The floor of a small wooden money bank that a child screws together. It ties four upright walls into a box and carries the coins.

Positions are from the middle of the floor, x to the right, y to the back.
- Side walls: 2.5 mm thick, centred at x = ±28.25. Each has a tab 12 mm long (along y) that reaches 2.3 mm down, with a 1.6 mm split for a 2.3 mm screw with a 5 mm head.
- Front and back walls: 2.5 mm thick, 63 mm wide, centred at y = ±22.75. Each has a tab 12 mm long (along x) that reaches 3.9 mm down, to the table.
- A motor hangs over x = 17.1, y = -10.2. Its 6 mm rear bearing reaches 2 mm below the walls' lower edges.
- Load: 30 coins, 2.4 N.
- Dry indoor use; 20,000 a year.

The floor has to locate four walls, hold 2.4 N of coins and let the motor's bearing through. A flat board does all of it, so I laser-cut it from 2.5 mm plywood. The side walls' 2.3 mm tabs then end 0.2 mm short of its underside, and the screw heads clamp the board instead of bottoming on the tabs.

The four slots are 12.2 x 2.7 mm, 0.2 mm over the tabs each way. The outline is 64 x 53.5 mm with 2 mm corners, which leaves 2.4 mm of wood outside the side slots and 2.65 mm outside the front and back ones. The 5 mm screw head spans the 2.7 mm slot and bears on wood on both sides.

A 15 mm hole at the motor's axis gives the 6 mm bearing 4.5 mm of clearance all round, so the floor never pushes on the motor.

The model, in CadQuery:

```python
"""Base."""

import cadquery as cq

PLY = 2.5
SLOT_PLAY = 0.2
LONG_TAB = 12
SIDE_D = 43
LID_W, LID_D, LID_R = 64, 53.5, 2  # the floor's width, depth and corner radius
OUTER_X = 29.5  # outer faces of the side boards
INNER_X, SIDE_X = OUTER_X - PLY, OUTER_X - PLY / 2
INNER_Y = SIDE_D / 2
BASE_HOLE_D = 15  # clears the motor's rear bearing
GEARBOX_W = 22.5
GEARBOX_T = 18.8
GEARBOX_RING_H = 0.5
POCKET_W = GEARBOX_W + 0.1
MOTOR_X = INNER_X - GEARBOX_RING_H - GEARBOX_T / 2
MOTOR_Y = POCKET_W / 2 - INNER_Y


def lid():
    """The floor, with a slot for each of the four walls."""
    length, width = LONG_TAB + SLOT_PLAY, PLY + SLOT_PLAY
    return (
        cq.Workplane("XY")
        .rect(LID_W, LID_D)
        .extrude(PLY)
        .edges("|Z")
        .fillet(LID_R)
        .workplane(origin=(0, 0, 0))
        .pushPoints([(-SIDE_X, 0), (SIDE_X, 0)])
        .rect(width, length)
        .cutThruAll()
        .pushPoints([(0, -(SIDE_D + PLY) / 2), (0, (SIDE_D + PLY) / 2)])
        .rect(length, width)
        .cutThruAll()
    )


base = lid().cut(
    cq.Workplane("XY").center(MOTOR_X, MOTOR_Y).circle(BASE_HOLE_D / 2).extrude(PLY)
)

result = base
```
